This part closes a bearing bore in a robot wrist and holds the bearing in against its thrust.

Take the boss face as zero. The boss is 36 mm across, with a 22 mm bore and three M3 threads, 120° apart on a 29 mm circle. The bearing's outer ring lies 3 mm below the face. It must always be clamped, whatever the tolerances. Only the ring's outer part may be touched, from 15 mm diameter outward. In the middle a 12 mm washer and a screw head turn with the shaft and stand 3.7 mm proud of the ring.

The gearing pushes outward with up to 1.3 kN, and each screw is tightened to 2 kN. Grease must stay in and welding dust out. We build 120 wrists a year, one cap each.

To clamp the bearing every time, the cap must touch the ring before it touches the boss. Its collar is 3.5 mm long for a 3 mm depth, so the flange stands 0.5 mm off the face. A bead of liquid gasket fills that gap.

It is a round part with three holes, so it is turned from aluminium 6061-T6, drilled and anodised. The collar is 21.94 mm across and slides into the 22 mm bore. A 17 mm well in its middle leaves a ring that presses only on the bearing's outer part. The well's floor ends 6 mm above the bearing, 2.3 mm clear of the turning screw head.

The flange is 36 mm across and 5 mm thick. The screws pull with 6 kN in all, 4.8 mm outside the collar's middle. Spread over a 75 mm circumference, that bends it to about 90 MPa, well below the alloy's yield. The thrust of 1.3 kN is far below the clamping force.

The part in build123d (millimetres):

```python
"""Pinion cap. z = 0 is the flange's underside, which stands 0.5 above the boss face; the collar reaches down from it."""

import math
from collections import namedtuple
from build123d import *

LEAD = 0.6  # lead-in chamfer of seats and spigots
CLAMP_GAP = 0.5
DOWN = (0, 0, -1)
FAR = (0, 1, 0)
FRONT = (1, 0, 0)
BACK = (-1, 0, 0)
CUT = Mode.SUBTRACT


def facing(way, x=0, y=0, z=0):
    """A place at x, y, z whose own z points that way."""
    return Plane((x, y, z), x_dir=FAR if way in (FRONT, BACK) else FRONT, z_dir=way).location


def lifted(places, by):
    return [p * Pos(0, 0, by) for p in places]


def polar(r, angle):
    return r * math.cos(math.radians(angle)), r * math.sin(math.radians(angle))


def circle_of(place, d, count, start=0):
    return [place * Pos(*polar(d / 2, start + 360 * k / count)) for k in range(count)]


def block(x, y, z, r=0, along=Axis.Z):
    """A box between the pairs x, y and z, with its edges along one axis rounded."""
    box = Solid.make_box(x[1] - x[0], y[1] - y[0], z[1] - z[0], Plane((x[0], y[0], z[0])))
    return box.fillet(r, box.edges().filter_by(along) if along else box.edges()) if r else box


def rod(place, d, length):
    return Solid.make_cylinder(d / 2, length, Plane(place))


def outline(points):
    """A face on XY through points (x, y) or (x, y, corner radius)."""
    face = Face(Wire.make_polygon([p[:2] for p in points]))
    for p in points:
        if len(p) > 2:
            face = face.fillet_2d(p[2], [face.vertices().sort_by_distance((*p[:2], 0))[0]])
    return face if face.normal_at().Z > 0 else -face


def spun(points, place=Location()):
    """The profile (r, z), turned about the place's z."""
    return Solid.revolve(Plane(place * Rot(90, 0, 0)) * outline(points), 360, Axis(place.position, Plane(place).z_dir))


Cut = namedtuple("Cut", "kind places d deep other mouth pitch", defaults=(0, 0, 0))


def spot(places, d, high):
    return Cut("spot", places, d, high)


def drilled(places, d, deep, point=False):
    return Cut("drill", places, d, deep, point)


PAD_CORNER = 10.5


def cutter(cut):
    """What one feature takes away, about its own place."""
    r, c, m = cut.d / 2, LEAD, cut.mouth
    if cut.kind == "pad":
        return block((-r, r), (-cut.other / 2, cut.other / 2), (0, cut.deep), PAD_CORNER)
    if cut.kind == "slot":
        half = cut.other / 2 - r
        return block((-half, half), (-r, r), (0, cut.deep)) + [rod(Pos(x, 0), cut.d, cut.deep) for x in (-half, half)]
    if cut.kind == "spigot":
        R = cut.other / 2
        return spun([(r, 0), (R, 0), (R, cut.deep), *([(r - c, cut.deep), (r - c, m), (r, m - c)] if m else [(r, cut.deep)])])
    if cut.kind in ("seat", "spot", "lead"):
        return spun([(0, 0), (r, 0), *([(r, m - c), (r + c + 0.1, m + 0.1), (r, m + 0.1)] if m else []), (r, cut.deep), (0, cut.deep)])
    if cut.kind == "tap" and not cut.other:
        core, floor = r - cut.pitch / 2, -(m or cut.deep + 2 * cut.pitch)
        return spun([(0, floor - bool(m) * core * math.tan(math.radians(31))), (core, floor), (core, -cut.deep), (r, -cut.deep), (r, 0.5), (0, 0.5)])
    if cut.kind == "drill" and cut.other:
        return spun([(0, -cut.deep - r * math.tan(math.radians(20))), (r, -cut.deep), (r, 0.5), (0, 0.5)])
    return rod(Pos(0, 0, -cut.deep), cut.d, cut.deep + 0.5)


def machine(cuts):
    for cut in cuts:
        tool = cutter(cut)
        add([tool.moved(p) for p in cut.places], mode=CUT)


THRUST_BEARING = (8, 22, 11)
PINION_FAR_Y = 37
PINION_CAP_Y = 51
PINION_CAP_HOLES = circle_of(Location(), 29, 3, 60)
PINION_END_Y = PINION_FAR_Y + THRUST_BEARING[2]
PINION_CAP_T = 5
PINION_CAP = [(0, PINION_END_Y - PINION_CAP_Y - CLAMP_GAP), (10.6, PINION_END_Y - PINION_CAP_Y - CLAMP_GAP), (10.97, PINION_END_Y - PINION_CAP_Y), (10.97, 0), (18, 0), (18, PINION_CAP_T - 0.5), (17.5, PINION_CAP_T), (0, PINION_CAP_T)]
PINION_CAP_WELL = spot([facing(DOWN, z=2.5)], 17, 7)
PINION_CAP_CUTS = [drilled(lifted(PINION_CAP_HOLES, PINION_CAP_T), 3.4, PINION_CAP_T + 0.5)]
profile = PINION_CAP
cuts = [PINION_CAP_WELL, *PINION_CAP_CUTS]

with BuildPart() as piece:
    with BuildSketch(Plane.XZ):
        add(outline(profile))
    revolve(axis=Axis.Z)
    machine(cuts)

result = piece.part
```
